Link the shoulder and elbow of a small robot arm, 300 mm apart. Datum: shoulder axis along y, z toward the elbow, middle plane y = 0.

Shoulder: a reducer and its adapter, 107 across, bolt down at y = 40 (spigot 86, eight M5 on 96), with a 64 mm square motor behind them to y = -48. A 65 mm bearing with its seal enters at y = -75. The shoulder's cheeks begin at y = ±76 and reach radius 60.

Elbow: a housing 126 wide turns between your sides. Its forearm points along x at zero, folds down 73° against your front and swings up and over by 187°. Its reducer seats at y = 72 (body 70, eight M4 on 78), a hollow journal at y = -70 (pilot 55, four M4 on 65). A second motor, on a plate at y = 85, lies across at z = 135.

Stops: rubber wedges against the cheeks take 200 Nm; a steel block, 15.5 x 11, takes 1.7 kN at radius 57 round the elbow. Wires pass inside. Covers follow your rims, within y = ±130. IP67; 2,000 a year.

The arm has to house two motors and the wires, so it is a hollow casting: A356, gravity die cast on one sand core that leaves through both open sides. General walls are 5 mm.

The barrel is 118 mm across and 150 long, which fits between the cheeks with 1 mm to spare at each end. A neck 96 wide rises from it and splits into two ears, 128 apart inside and 188 outside. The left ear holds reducer and belt, the right the journal and wires. Both rims are milled flat for covers.

A hollow in the neck's front lets the forearm fold down, and slopes at the back clear the elbow when it turns the other way. A 5 mm wall behind the hollow would run 0.1 mm into the rear end of the second motor, at its upper front corner (x = 32, y = 12, z = 158), and 0.4 mm when the motor slides up 1 mm to take its belt. So this wall is 3.5 mm thick, which leaves that corner 1 mm of room even then.

Under each ear a ledge bears the rubber wedge. Its screw boss stands on a web as thick as the ledge, as a solid block there would freeze last and leave a void. The elbow's stop block is let into the left ear between milled flanks, with 4 mm of extra metal cast round the seat.

The model, in CadQuery:

```python
"""Upper arm."""

import cadquery as cq
from math import acos, atan2, cos, degrees, hypot, pi, radians, sin, tan

UPPER_ARM = 300
TRAVEL = {"J3": (-73, 187)}
MIDDLE = (0, 0)
J3_AT = (0, UPPER_ARM)
WALL = 5
LEAST_R = 2
DRAFT = tan(radians(1.2))
STOCK = 2
BARREL_R = 59
BARREL_HALF = 75
EAR_R = 52
EAR_IN = 64
EAR_OUT = 94
NECK_HALF = 48
LEDGE_Z, CROTCH_Z = 96, 174
SCOOP_R, SCOOP_TILT, SCOOP_FROM = 62, 20, 102
ELBOW_TOP = 121
RIM_INSET = 4.5  # cover screws from the edge
ARM_EARTH = (-28, 190)
EAR_FLOOR = EAR_IN + 6
EAR_BOSS = 75
PITCH = {3: 0.5, 4: 0.7, 5: 0.8, 6: 1}
TIGHT = 0.015
LEAD_IN = 0.5
BEARINGS = {"6810": (50, 65, 7)}
CUPS = {"J2": {"long": 46, "flange": 107, "fixing": (8, 96, 22.5)},  # fixing: a ring of screws (count, circle, start)
        "J3": {"body": 70, "flange": 86, "flange_at": 28, "fixing": (8, 78, 0)}}
J2_FACE = 96
J3_FACE = 44
ADAPTER_THICK = 10
J2_LEDGE, J3_LEDGE = J2_FACE - CUPS["J2"]["long"] - ADAPTER_THICK, J3_FACE + CUPS["J3"]["flange_at"]
J3_MOTOR = (0, 135)
J3_MOUNT = 85
JOURNAL_RING = (4, 65, 45)
JOURNAL_PILOT = 55
BRACKET_HOLES = [(6, 177), (-6, 177)]
FOLD_ROOM = 1.8
PAD_IN = EAR_OUT - 20
PAD_SCREW = (0, 84)
TAB_WIDE, TAB_BOSS, TAB_LONG = 24, 12, 13  # each wedge's screw goes into a boss on a web as thick as the ledge that feeds it
BLOCK_ANGLE = 25
BLOCK_Y = 68.5
BLOCK_WIDE = 11
BLOCK_SEAT = EAR_R - 6.5
BLOCK_NOSE = 10
BLOCK_TAIL = 5.5
BLOCK_BACKING = 4
MARK_WIDE, MARK_DEEP, MARK_LONG = 3, 1, 5  # at zero a 3 mm key lies in both notches of a joint


def polar(r, angle, centre=MIDDLE):
    return centre[0] + r * cos(radians(angle)), centre[1] + r * sin(radians(angle))


def circle_of(count, d, start=0, centre=MIDDLE):
    return [polar(d / 2, start + 360 * k / count, centre) for k in range(count)]


def rounded(*corners):
    """The circles in the corners (u, v, radius) of a counter-clockwise polygon."""
    circles = []
    for k, (u, v, r) in enumerate(corners):
        here = cq.Vector(u, v, 0)
        a, b = ((cq.Vector(*corners[j % len(corners)][:2], 0) - here).normalized() for j in (k - 1, k + 1))
        turn = a.cross(b).z
        centre = here + (a + b) * (r / abs(turn))
        circles.append((centre.x, centre.y, r if turn < 0 else -r))
    return circles


def oblong(us, vs, r):
    return rounded((us[0], vs[0], r), (us[1], vs[0], r), (us[1], vs[1], r), (us[0], vs[1], r))


ARM_SIDE = [(0, 0, BARREL_R - 0.5), (*J3_AT, EAR_R)]
ARM_COVER = [(-48, LEDGE_Z + 9.5, 8), (48, LEDGE_Z + 9.5, 8), (*J3_AT, EAR_R)]


def point(axis, level, spot):
    """The point at a level along an axis; the spot holds the other two coordinates in the order x, y, z."""
    u, v = spot
    return cq.Vector(*{"X": (level, u, v), "Y": (u, level, v), "Z": (u, v, level)}[axis])


def tangents(circles):
    """Direction of the outward normal on each straight run of a band round the circles, counter-clockwise."""
    return [atan2(b[1] - a[1], b[0] - a[0]) - acos((a[2] - b[2]) / hypot(b[0] - a[0], b[1] - a[1]))
            for a, b in zip(circles, circles[1:] + circles[:1])]


def band(circles, inset=0.0, axis="Z", level=0.0):
    """The outline of lines and arcs round circles (u, v, radius); a negative radius is a hollow corner."""
    normals, arcs = tangents(circles), []

    def rim(circle, angle):
        u, v, r = circle
        return point(axis, level, (u + (r - inset) * cos(angle), v + (r - inset) * sin(angle)))

    for k, circle in enumerate(circles):
        before, after = normals[k - 1], normals[k]
        turn = (after - before) % (2 * pi) - (2 * pi if circle[2] < 0 else 0)
        more = max(inset + LEAST_R - circle[2], 0) if circle[2] > LEAST_R else 0
        circle = (*polar(-more / cos(turn / 2), degrees(before + turn / 2), circle), circle[2] + more)
        arcs.append(cq.Edge.makeThreePointArc(rim(circle, before), rim(circle, before + turn / 2), rim(circle, after)))
    return cq.Wire.assembleEdges([edge for a, b in zip(arcs, arcs[1:] + arcs[:1])
                                  for edge in (a, cq.Edge.makeLine(a.endPoint(), b.startPoint()))])


def slab(axis, circles, *levels):
    """A solid along an axis through levels, each a coordinate or (coordinate, inset of the outline)."""
    levels = [level if isinstance(level, tuple) else (level, 0) for level in levels]
    return cq.Solid.makeLoft([band(circles, inset, axis, level) for level, inset in levels], True)


def parted(axis, circles, reach, inset=0.0):
    """A slab with draft to both sides of its parting plane."""
    return slab(axis, circles, (-reach, inset + reach * DRAFT), (0, inset), (reach, inset + reach * DRAFT))


def rod(axis, spot, d, start, end, end_d=None):
    """A cylinder or cone along an axis."""
    base, way = point(axis, start, spot), point(axis, end - start, MIDDLE)
    if end_d is None:
        return cq.Solid.makeCylinder(d / 2, abs(end - start), base, way)
    return cq.Solid.makeCone(d / 2, end_d / 2, abs(end - start), base, way)


def spun(profile, axis="Z", spot=MIDDLE, soften=0):
    """A profile of (radius, level) revolved about an axis; a core's corners are softened by a radius."""
    section = cq.Sketch().polygon([*profile, profile[0]])
    if soften:
        section = section.vertices("not <X").fillet(soften)
    x_dir = point(axis, 0, (-1, 0))
    plane = cq.Plane(point(axis, 0, spot), x_dir, x_dir.cross(point(axis, 1, MIDDLE)))
    return cq.Workplane(plane).placeSketch(section).revolve(360, (0, 0, 0), (0, 1, 0)).val()


def together(solids):
    return cq.Workplane("XY").newObject(solids)


def nearest(circles, inset, spot):
    """The point of an outline that is nearest to a spot."""
    normals, found = tangents(circles), []
    for k, (a, b) in enumerate(zip(circles, circles[1:] + circles[:1])):
        start, end = (polar(c[2] - inset, degrees(normals[k]), c) for c in (a, b))
        du, dv = end[0] - start[0], end[1] - start[1]
        along = ((spot[0] - start[0]) * du + (spot[1] - start[1]) * dv) / (du * du + dv * dv)
        along = min(max(along, 0), 1)
        found.append((start[0] + along * du, start[1] + along * dv))
        angle = atan2(spot[1] - a[1], spot[0] - a[0])
        if (angle - normals[k - 1]) % (2 * pi) <= (normals[k] - normals[k - 1]) % (2 * pi):
            found.append(polar(a[2] - inset, degrees(angle), a))
    u, v = min(found, key=lambda p: hypot(p[0] - spot[0], p[1] - spot[1]))
    return round(u, 1), round(v, 1)


def on_rim(circles, *spots):
    """Places for cover screws, just inside an outline."""
    return [nearest(circles, RIM_INSET, spot) for spot in spots]


def lobe(circles, spot, r, reach=14):
    """A boss or notch round a screw that runs out through the outline."""
    u, v = nearest(circles, 0, spot)
    return [(*spot, r), (*polar(reach, degrees(atan2(v - spot[1], u - spot[0])), spot), r + 1)]


def inward(side, level, depth):
    return level - depth if side[0] == "+" else level + depth


def faced(side, level, circles, cutter=20):
    """A flat face: the cutter's centre follows the outline."""
    return [slab(side[1], circles, (level, -cutter / 2), (inward(side, level, -4.5), -cutter / 2))]


def pocket(side, top, floor, d, spots=(MIDDLE,)):
    return [rod(side[1], spot, d, top, floor) for spot in spots]


def seat(side, top, floor, d, spots=(MIDDLE,)):
    """A fine bore with a lead-in."""
    r = d / 2
    profile = [(0, top), (r + LEAD_IN, top), (r, inward(side, top, LEAD_IN)), (r, floor), (0, floor)]
    return [spun(profile, side[1], spot) for spot in spots]


def tapped(side, top, depth, d, spots=(MIDDLE,)):
    r, core = d / 2, d / 2 - PITCH[d] / 2
    end = inward(side, top, depth)
    drilled = inward(side, end, 2 * PITCH[d])
    tip = inward(side, drilled, core * tan(radians(20)))
    profile = [(0, top), (r, top), (r, end), (core, end), (core, drilled), (0, tip)]
    return [spun(profile, side[1], spot) for spot in spots]


def slot(side, top, floor, d, spots):
    return [slab(side[1], [(*spot, d / 2) for spot in spots], floor, top)]


def mark(side, top, floor, *spots):
    """One of a joint's two zero notches."""
    return slot(side, top, floor, MARK_WIDE, spots)


def arm_front(out):
    """Neck, ledges and ears of the upper arm, seen from the front."""
    side = [(NECK_HALF, 0, 8), (NECK_HALF, LEDGE_Z, 3), (out, LEDGE_Z, 8), (out, 380, 8), (EAR_IN, 380, 8), (EAR_IN, CROTCH_Z, 4)]
    return rounded(*side, *[(-y, z, r) for y, z, r in side[::-1]])


def scoops(grow=0):
    """The hollow in the arm's front for the folded forearm, and two slopes at its back for the elbow's front and top."""
    way = cq.Vector(-sin(radians(SCOOP_TILT)), 0, cos(radians(SCOOP_TILT)))
    start = cq.Vector(56.5, 0, SCOOP_FROM) + cq.Vector(way.z, 0, -way.x) * SCOOP_R - way * 40
    slope = cq.Plane((-30, 0, CROTCH_Z - 0.6), (0, 1, 0), (cos(radians(40)), 0, sin(radians(40)))).location
    folded = cq.Location((0, 0, UPPER_ARM), (0, 1, 0), -TRAVEL["J3"][1] - FOLD_ROOM)
    thin = 0.8 * grow  # the J3 motor lies close under this wall
    return [cq.Workplane(cq.Plane(start, (0, 1, 0), way)).circle(SCOOP_R + 0.7 * grow).extrude(125).val(),  # a thinner wall, clear of the J3 motor's rear corner
            slab("Z", oblong((-EAR_IN + 1, EAR_IN - 1), (0, 40), 4), (-60, -grow), (15, -grow)).moved(slope),
            slab("Z", oblong((20, 62), (-EAR_IN + 1.5, EAR_IN - 1.5), 4), (ELBOW_TOP - 12, -thin), (ELBOW_TOP + 1.7 + thin, -thin)).moved(folded)]


def arm_skin():
    skin = (
        together([parted("X", arm_front(EAR_OUT + 20), 62)])
        .intersect(slab("Y", ARM_SIDE, -EAR_OUT - STOCK, EAR_OUT + STOCK))
        .cut(together(scoops()))
        .union(rod("Y", MIDDLE, 2 * BARREL_R, -BARREL_HALF - STOCK, BARREL_HALF + STOCK))
    )
    # where the neck runs into the barrel
    edges = skin.edges().vals()
    places = [cq.Vertex.makeVertex(x, y, 45) for x in (-38, 38) for y in (-NECK_HALF, NECK_HALF)]
    skin = skin.newObject([min(edges, key=lambda edge: edge.distance(place)) for place in places]).fillet(4)

    web = parted("X", oblong((PAD_IN - WALL, PAD_IN), (PAD_SCREW[1] - 8, LEDGE_Z + 3), LEAST_R), TAB_WIDE / 2)  # for the J2 buffer's screw
    boss = parted("X", oblong((PAD_IN - TAB_LONG, PAD_IN - 1), (PAD_SCREW[1] - TAB_BOSS / 2, PAD_SCREW[1] + TAB_BOSS / 2), 2.5), TAB_BOSS / 2)
    half_turn = cq.Location((0, 0, 0), (0, 0, 1), 180)
    for tab in (web, boss):
        skin = skin.union(together([tab, tab.moved(half_turn)]))
    return skin


ARM_SCREWS = on_rim(ARM_COVER, (0, 350), *[(side * x, z) for side in (-1, 1) for x, z in ((48, 296), (50, 196), (51, 103))])
J3_PLATE_SCREWS = [(x, J3_MOTOR[1] + z) for x in (-42, 42) for z in (-15, 15)]
BLOCK_AT = cq.Location((0, 0, UPPER_ARM), (0, 1, 0), -BLOCK_ANGLE)
BLOCK_EDGE = oblong((-BLOCK_NOSE, BLOCK_TAIL), (-BLOCK_WIDE / 2, BLOCK_WIDE / 2), 2)


def at_block(tools):
    return [tool.moved(BLOCK_AT) for tool in tools]


ARM_CUTS = {
    "near rim": faced("+Y", EAR_OUT, ARM_COVER, 40),
    "near end": pocket("+Y", BARREL_HALF + STOCK, BARREL_HALF, 2 * BARREL_R + 6),
    "well": pocket("+Y", BARREL_HALF, J2_LEDGE, CUPS["J2"]["flange"] + 1),
    "adapter": seat("+Y", J2_LEDGE, J2_LEDGE - 4, 86),
    "J2": tapped("+Y", J2_LEDGE, 11, 5, circle_of(*CUPS["J2"]["fixing"])),
    "ledge": pocket("+Y", EAR_OUT, J3_LEDGE, CUPS["J3"]["flange"] + 1, [J3_AT]),
    "reducer": seat("+Y", J3_LEDGE, EAR_IN - 1, CUPS["J3"]["body"], [J3_AT]),
    "J3": tapped("+Y", J3_LEDGE, 9.5, 4, circle_of(*CUPS["J3"]["fixing"], J3_AT)),
    "posts": pocket("+Y", J3_MOUNT + STOCK, J3_MOUNT, 16, J3_PLATE_SCREWS),
    "plate": tapped("+Y", J3_MOUNT, 9, 4, J3_PLATE_SCREWS),
    "near cover": tapped("+Y", EAR_OUT, 8, 4, ARM_SCREWS),
    "near buffer": tapped("+Y", PAD_IN, 15.5, 6, [PAD_SCREW]),
    "J2 zero": mark("+Y", BARREL_HALF, BARREL_HALF - MARK_LONG, (BARREL_R + 0.5, 0), (BARREL_R + 2, 0)),
    "far rim": faced("-Y", -EAR_OUT, ARM_COVER, 40),
    "far end": pocket("-Y", -BARREL_HALF - STOCK, -BARREL_HALF, 2 * BARREL_R + 6),
    "bearing": seat("-Y", -BARREL_HALF, 12 - BARREL_HALF, BEARINGS["6810"][1] - TIGHT),
    "flange": pocket("-Y", -EAR_FLOOR - STOCK, -EAR_FLOOR, 78, [J3_AT]),
    "journal": seat("-Y", -EAR_FLOOR, 1 - EAR_IN, JOURNAL_PILOT, [J3_AT]),
    "journal screws": tapped("-Y", -EAR_FLOOR, 7.5, 4, circle_of(*JOURNAL_RING, J3_AT)),
    "far cover": tapped("-Y", -EAR_OUT, 8, 4, ARM_SCREWS),
    "pad": pocket("-Y", -EAR_BOSS - STOCK, -EAR_BOSS, 34, [(0, 178)]),
    "bracket": tapped("-Y", -EAR_BOSS, 7, 3, BRACKET_HOLES),
    "far buffer": tapped("-Y", -PAD_IN, 15.5, 6, [PAD_SCREW]),
    "earth post": pocket("-Y", -EAR_BOSS - STOCK, -EAR_BOSS, 14, [ARM_EARTH]),
    "earth": tapped("-Y", -EAR_BOSS, 6.5, 4, [ARM_EARTH]),
    "block seat": at_block(slot("+X", EAR_R + 1, BLOCK_SEAT, BLOCK_WIDE - 1, [(EAR_IN - 4, 0), (BLOCK_Y, 0)])),
    "block flanks": at_block([slab("X", [(BLOCK_Y + u, v, r + 0.1) for u, v, r in BLOCK_EDGE], BLOCK_SEAT, EAR_R + 1)]),
    "block": at_block(tapped("+X", BLOCK_SEAT, 7.5, 4, [(BLOCK_Y, 0)])),
    "J3 zero": at_block(mark("+X", EAR_R + 1, EAR_R - MARK_DEEP, (-EAR_IN - 1 - MARK_LONG, 0), (-EAR_IN, 0))),
}


def arm_room():
    """The sand core: barrel, neck and both ears."""
    bore = BARREL_R - WALL
    barrel = [(0, -100), (30, -100), (30, -62), (33, -59), (38, -59), (41, -68), (bore - 3, -68), (bore, -65), (bore, J2_LEDGE - 20),
              (bore - 5, J2_LEDGE - 15), (42, J2_LEDGE - 15), (42, J2_LEDGE + STOCK), (52, J2_LEDGE + STOCK), (52, 100), (0, 100)]
    half = BLOCK_WIDE / 2 + BLOCK_BACKING
    backing = oblong((BLOCK_SEAT - BLOCK_BACKING, EAR_R), (-half, half), LEAST_R)
    room = (
        together([parted("X", arm_front(EAR_OUT + 20), 62, WALL)])
        .intersect(slab("Y", ARM_SIDE, (-104, WALL), (104, WALL)))
        .cut(together(scoops(WALL)))
        .cut(rod("Y", MIDDLE, 2 * BARREL_R - 4, J2_LEDGE - 16, 80))
        .union(spun(barrel, "Y", soften=LEAST_R))
        .cut(together([rod("Y", J3_AT, 98, 60, J3_LEDGE + STOCK), rod("Y", J3_AT, 76, -60, -EAR_FLOOR - STOCK)]))
        .cut(slab("Y", backing, EAR_IN, BLOCK_Y + BLOCK_TAIL + BLOCK_BACKING).moved(BLOCK_AT))
    )
    for side in (-1, 1):
        room = room.cut(together([slab("Y", lobe(ARM_COVER, spot, 4.5), side * 62, side * 105) for spot in ARM_SCREWS]))
    return (
        room
        .cut(together([slab("Y", lobe(ARM_SIDE, spot, 5.5), 70, J3_MOUNT - 1) for spot in J3_PLATE_SCREWS]))
        .cut(together([rod("Y", spot, 10, 80, J3_MOUNT + STOCK) for spot in J3_PLATE_SCREWS]))
        .cut(together([slab("Y", oblong((-11, 11), (171, 184), 3), -63, -EAR_BOSS - STOCK),
                       rod("Y", ARM_EARTH, 12, -63, -EAR_BOSS - STOCK, 10)]))
        .union(together([rod("Y", J3_AT, 66, 0, 80), rod("Y", J3_AT, 50, 0, -80)]))
    )


arm = arm_skin().cut(arm_room())
for tools in ARM_CUTS.values():
    arm = arm.cut(together(tools))

result = arm
```
